The live rod of a 10 kV bushing hangs down through a porcelain tube into the transformer's oil. It is held only at the top, so its lower part could lean toward one side. Your part keeps it central near the tube's lower mouth, to within 1 mm.

- Porcelain bore: 32 mm, with its lower mouth 40 mm below the cover's top.
- Rod: 12 mm, in a paper sleeve 12.5 mm inside and 18 mm outside. Your part is held on this sleeve, about 33 mm below the cover's top.

The tube is closed at its top, so rising oil alone would trap the air in it. The tank is therefore filled in a vacuum chamber: first the air is drawn out past your part, then oil must get in. Leave at least 150 mm² open.

A cable may pull the terminal sideways with 500 N, 30 mm above the porcelain's head. Your part is 217 mm below that head, so it sees about 70 N. The oil reaches 100 °C. We need 1,800 a year.

Centring needs contact round the bore, while filling needs an open way past. A square with rounded corners gives both: the corners guide and the sides stay open.

The square is 25 mm wide with 5 mm corner radii, so it measures 31.2 mm across the corners. In the 32 mm bore that lets the spacer wander by 0.4 mm toward a corner and by 0.55 mm toward a side, where two corners touch. With 0.05 mm in the glue gap and 0.25 mm inside the sleeve, the rod stays within 0.85 mm of the middle. The four gaps beside it add up to 804 - 603 = 201 mm². A round disc of the same fit would leave only about 40 mm², far less than the 150 mm² needed.

It is die-cut from 3 mm pressboard, which insulates well once soaked with oil and stands the heat. One stroke cuts outline and hole.

The 18.1 mm hole slips over the 18 mm sleeve with a gap for glue, which holds the spacer at its height. At the sides 3.4 mm of board remain round the hole. The cable's pull presses the sleeve on the hole's edge with 70 / (18 × 3) = 1.3 MPa.

The part in CadQuery (millimetres):

```python
"""HV rod spacer. Its corners centre the rod in the porcelain's tail; oil rises past its sides."""

import cadquery as cq

HV_STEM = 12
HV_SPACER_W = 25
HV_SPACER_CORNER = 5
HV_SPACER_T = 3
SLEEVE_WALL = 3
GLUE_GAP = 0.1

result = (
    cq.Workplane("XY")
    .rect(HV_SPACER_W, HV_SPACER_W)
    .extrude(HV_SPACER_T)
    .edges("|Z")
    .fillet(HV_SPACER_CORNER)
    .cut(
        cq.Workplane("XY")
        .circle((HV_STEM + GLUE_GAP) / 2 + SLEEVE_WALL)
        .extrude(HV_SPACER_T)
    )
)
```
